A post with a reel gripper hangs from the tip of an arm and turns about an upright axis. Design the spindle that it hangs by. Build 60 a year.

Heights are from the top of the post's disc:
- The disc has a 40.4 mm centre hole, is 10 mm thick, and takes four M8 screws from below at (±22, ±52).
- The fixed housing's underside is at 15 mm, with a shaft seal for a 50 mm shaft from 15 to 23.
- Two taper roller bearings, 40 mm bore: the lower cone's outer face is at 28, the upper one's at 118, with a loose spacer between them.
- A KM 8 nut, M40 x 1.5 and 9 mm high, goes on top with a 1.25 mm tab washer. The housing's cap begins at 136.

The spindle carries 1.6 kN downward and 0.4 kN m of bending from the post and its reel. A brake on the disc holds 200 N m; for that it presses down on the disc with 3 kN, 120 mm from the axis.

The brake's push adds 3 x 0.12 = 0.36 kN m of bending, which makes 0.76 kN m at worst. The bending is greatest by the lower bearing, where the shaft is 40 mm: 760,000/6,270 = 121 MPa. Tempered 42CrMo4 carries that easily and gives a good thread, so I turn the whole spindle from bar.

The foot is a flange of 135 mm, 12 mm thick, which leaves 3 mm under the housing. Four M8 threads in it take the post, and a 40 mm pilot centres the disc. Above it, a 50 mm land does two jobs: the seal runs on it, and its shoulder at 28 mm supports the lower cone.

The load turns with the spindle, so the inner rings need no press fit. The seat is ground to 39.98 mm and both cones slide on. The nut clamps them against the shoulder through the spacer. A 6 mm keyway locks the tab washer. The spindle ends about 6 mm below the cap.

The model, in CadQuery:

```python
"""Swivel spindle. It turns with its load, so both cones slide on, as in a wheel hub.

z = 0 is the top of the arm, 270 mm above the top of the post's disc.
"""

import cadquery as cq

SEAT_PLAY = 0.02
KEYWAY_DEEP = 3
PILOT_H = 6
SWIVEL_FLANGE_D = 135
SWIVEL_FLANGE_T = 12
SWIVEL_SCREW = (22, 52)
SWIVEL_SEATS = (-171, -223)
SWIVEL_BEARING = dict(bore=40, od=68, t=19, b=19, cup=14.5, roller=6.6, n=22, angle=13.86, lean=12.36, apex=-114.3, s=126.16)  # 32008
SWIVEL_LAND = 50
SWIVEL_PILOT = 40
SWIVEL_NUT = dict(thread=40, pitch=1.5, d=58, high=9, rim=50, tips=62, tab=1.25, key=6)  # KM 8 nut and MB 8 tab washer
POST_DISC_TOP = -270
UP = (0, 0, 1)
FORE = (1, 0, 0)


def four(x, y):
    return [(x, y), (-x, y), (-x, -y), (x, -y)]


def keyway(seat, way, thread, key, **_):
    """The room for a tab washer's tongue, from the bearing's face at seat out to the spindle's end."""
    plane = cq.Plane(origin=(thread / 2 - KEYWAY_DEEP, 0, seat + way * thread / 2), xDir=UP, normal=FORE)
    return cq.Workplane(plane).slot2D(thread + key, key).extrude(KEYWAY_DEEP)


SWIVEL_SCREWS = four(*SWIVEL_SCREW)
SWIVEL_UPPER, SWIVEL_LOWER = SWIVEL_SEATS[0] + SWIVEL_BEARING["t"], SWIVEL_SEATS[1] - SWIVEL_BEARING["t"]
SWIVEL_SLIDING = SWIVEL_BEARING["bore"] - SEAT_PLAY

foot = POST_DISC_TOP
thread, pitch = SWIVEL_NUT["thread"], SWIVEL_NUT["pitch"]
relief = thread - 1.6 * pitch
end = SWIVEL_UPPER + SWIVEL_NUT["tab"] + SWIVEL_NUT["high"] + 1.5

spindle = (
    cq.Workplane("XY", origin=(0, 0, foot))
    # flange
    .circle(SWIVEL_FLANGE_D / 2).extrude(SWIVEL_FLANGE_T)
    .edges("<Z").chamfer(0.5)
    .edges(">Z").chamfer(1)
    # land under the lower bearing
    .faces(">Z").workplane()
    .circle(SWIVEL_LAND / 2).extrude(SWIVEL_LOWER - foot - SWIVEL_FLANGE_T)
    .edges(">Z").chamfer(1)
    # bearing seats
    .faces(">Z").workplane()
    .circle(SWIVEL_SLIDING / 2).extrude(SWIVEL_UPPER - 4 - SWIVEL_LOWER)
    # thread and its relief
    .faces(">Z").workplane()
    .circle(relief / 2).extrude(3)
    .faces(">Z").workplane()
    .circle(thread / 2).extrude(end - (SWIVEL_UPPER - 1))
    .edges(">Z").chamfer(0.8 * pitch)
    # pilot
    .faces("<Z").workplane()
    .circle(SWIVEL_PILOT / 2).extrude(PILOT_H)
    .edges("<Z").chamfer(1)
    .faces("<Z").workplane()
    .pushPoints(SWIVEL_SCREWS).hole(8)  # M8
    .cut(keyway(SWIVEL_UPPER, 1, **SWIVEL_NUT))
)

result = spindle
```
